The steered front wheel of a small sweeper runs in a fork. Design the leg that joins one end of its axle to the fork's crown; the same piece serves both sides.

From the axle's centre and the wheel's middle plane:
- the crown's flat underside is 168 mm above; it is 80 mm long fore and aft and ends 69 mm from the middle plane
- the leg's inner face is 55 mm from the middle plane, against a 26 mm spacer
- an M10 screw through the leg clamps it to the axle's end
- the tyre is 300 mm in diameter and 90 mm wide

When the wheel scrubs sideways, one leg takes 740 N sideways at the axle and 2,800 N along its length. The fork works in wet grit. We need 400 a year.

Sideways load decides this leg, because it bends the plate across its thin direction. Taken as a cantilever from the crown, 740 N x 168 mm gives 124 N m.

I use 8 mm S235 plate, 72 mm wide at the crown. Its section modulus there is 72 x 8² / 6 = 768 mm³, so the bending stress is 162 MPa, and the load along the leg adds 5 MPa. That stays under the 235 MPa yield. A 6 mm plate would reach 288 MPa and bend.

The moment falls toward the axle, so the leg tapers to about 47 mm there and ends in rounded corners. The 72 mm top leaves 4 mm of crown at each end for the weld, and the outer face lies 6 mm inside the crown's edge. One 10.5 mm hole takes the screw. The flat blank is laser-cut, welded and powder coated, and has no hand.

CAD program (FreeCAD, mm):

```python
"""Fork leg. The origin lies on the axle's centre line, in the middle of the plate's thickness, 59 mm from the wheel's middle plane; z points up."""

import FreeCAD as App
import Part
from FreeCAD import Vector

FRONT_TYRE = 300
FRONT_AXLE_Z = FRONT_TYRE / 2
STEM_Z = 330
CROWN_T = 12

top = STEM_Z - CROWN_T - FRONT_AXLE_Z

corners = [(-22, -22), (22, -22), (36, top), (-36, top)]
points = [Vector(-4, y, z) for y, z in corners]
plate = Part.Face(Part.makePolygon(points + points[:1])).extrude(Vector(8, 0, 0))

# The two lower corners, rounded through the thickness
lower = [e for e in plate.Edges if abs(e.CenterOfMass.x) < 0.01 and abs(e.CenterOfMass.z + 22) < 0.01]
plate = plate.makeFillet(20, lower)

# Axle hole
result = plate.cut(Part.makeCylinder(10.5 / 2, 8, Vector(-4, 0, 0), Vector(1, 0, 0)))
Part.show(result)
```
